Front frame of a camera head, 150 a year. It holds a square window and two lamps, and closes the housing.

From the housing's middle: the housing is 98 wide and 86 high with R22 corners, and its open end lies 80 ahead. Behind the frame two cameras tilt about a level axis, 80 ahead and 15 up, from 45 degrees up to 70 down. The window is zinc sulphide, 64 x 64 x 2, with R6 corners; its middle is 11 up. It should lie flush. The lamps have noses of 12 mm and flanges of 18 behind; they sit 30 below the middle, 14 to each side.

From below, two M3 screws pass the housing's floor into threads, 12 to each side and 75 ahead. The mast's cap passes 58 below the middle. Inside it can reach 50 °C, and the window must not crack.

The steep view down asks for a window close to the cameras, so the front face lies only 19 ahead of the tilt axis and is 4 thick. The frame is 104 x 98 and 30 deep, and slips 11 over the housing. Its lower edge stays 9 above the cap.

Nylon grows more than the window. Over 64 mm and 30 K that is about 0.2 mm, so the rebate is 64.6 and the gap round the edge stays empty. The window rests on four dry pads 6 wide, which keep it flush. Between them the rebate is 0.5 deeper for a bed of soft silicone that holds it and gives.

Two 12.4 holes take the lamps. The screw holes are counterbored from below.

In a mould, the screw holes from below would need slides. At 150 a year I have it sintered from PA12, then filled and painted.

The model, in CadQuery:

```python
"""Head bezel."""

import cadquery as cq

CLEAR = {2.5: 2.9, 3: 3.4, 4: 4.5, 5: 5.5, 6: 6.6}
DOWN = (0, 0, -1)
SIDES = (1, -1)
HEAD_W = 98
HEAD_H = 86
HEAD_R = 22
BEZEL_W, BEZEL_H, BEZEL_R, BEZEL_FRONT, BEZEL_L, BEZEL_WALL = 104, 98, 28, -99, 30, 4
BEZEL_BLEND, BEZEL_RIM = 10, (102, 92, 25)  # its back runs down toward the housing
WINDOW, WINDOW_T, WINDOW_Z, PORT_X, PORT_Z, PORT_D = (64, 64), 2, 11, 14, -30, 12
WINDOW_PLAY, WINDOW_BED, WINDOW_PAD = 0.6, 0.5, 6  # the window lies flush on four dry pads; a bed of silicone between them holds it and lets the warm bezel grow
BEZEL_SCREWS = [(s * 12, -75) for s in SIDES]


def pair_of(pitch, at=(0, 0)):
    return [(at[0] + s * pitch / 2, at[1]) for s in SIDES]


def face(depth=0, z=0):
    """A workplane parallel to the bezel's front, depth behind it."""
    return cq.Workplane("XZ", origin=(0, BEZEL_FRONT + depth, z))


def rounded(width, height, radius):
    return cq.Sketch().rect(width, height).vertices().fillet(radius).reset()


outline = rounded(BEZEL_W, BEZEL_H, BEZEL_R)
bezel = (
    face()
    .placeSketch(outline)
    .extrude(BEZEL_BLEND - BEZEL_L)
    .faces("<Y")
    .edges()
    .fillet(5)
)
back = (
    face(BEZEL_L - BEZEL_BLEND)
    .placeSketch(outline, rounded(*BEZEL_RIM).moved(cq.Location((0, 0, -BEZEL_BLEND))))
    .loft()
)
cavity = (
    face(BEZEL_WALL, 0.2)
    .placeSketch(rounded(HEAD_W + 0.8, HEAD_H + 0.4, HEAD_R))
    .extrude(-BEZEL_L)
)
bezel = bezel.union(back).cut(cavity)

for shrink, depth in ((-WINDOW_PLAY, WINDOW_T), (3, BEZEL_WALL)):  # the window's rebate and opening
    bezel = bezel.cut(
        face(0, WINDOW_Z)
        .placeSketch(rounded(WINDOW[0] - shrink, WINDOW[1] - shrink, 6 - shrink / 2))
        .extrude(-depth)
    )

bed = (  # the silicone's bed
    rounded(WINDOW[0] + WINDOW_PLAY, WINDOW[1] + WINDOW_PLAY, 6 + WINDOW_PLAY / 2)
    .rect(BEZEL_W, WINDOW_PAD, mode="s")
    .rect(WINDOW_PAD, BEZEL_W, mode="s")
)
bezel = bezel.cut(face(WINDOW_T, WINDOW_Z).placeSketch(bed).extrude(-WINDOW_BED))

lamps = (  # the two flood lamps
    face()
    .pushPoints(pair_of(2 * PORT_X, (0, PORT_Z)))
    .circle(PORT_D / 2 + 0.2)
    .extrude(-BEZEL_WALL)
)
bezel = bezel.cut(lamps)

underside = cq.Workplane(cq.Plane(origin=(0, 0, -BEZEL_H / 2), xDir=(1, 0, 0), normal=DOWN))
bezel = (
    bezel.copyWorkplane(underside)
    .pushPoints([(x, -y) for x, y in BEZEL_SCREWS])
    .cboreHole(CLEAR[3], 6.4, 3, 10)
)

result = bezel
```
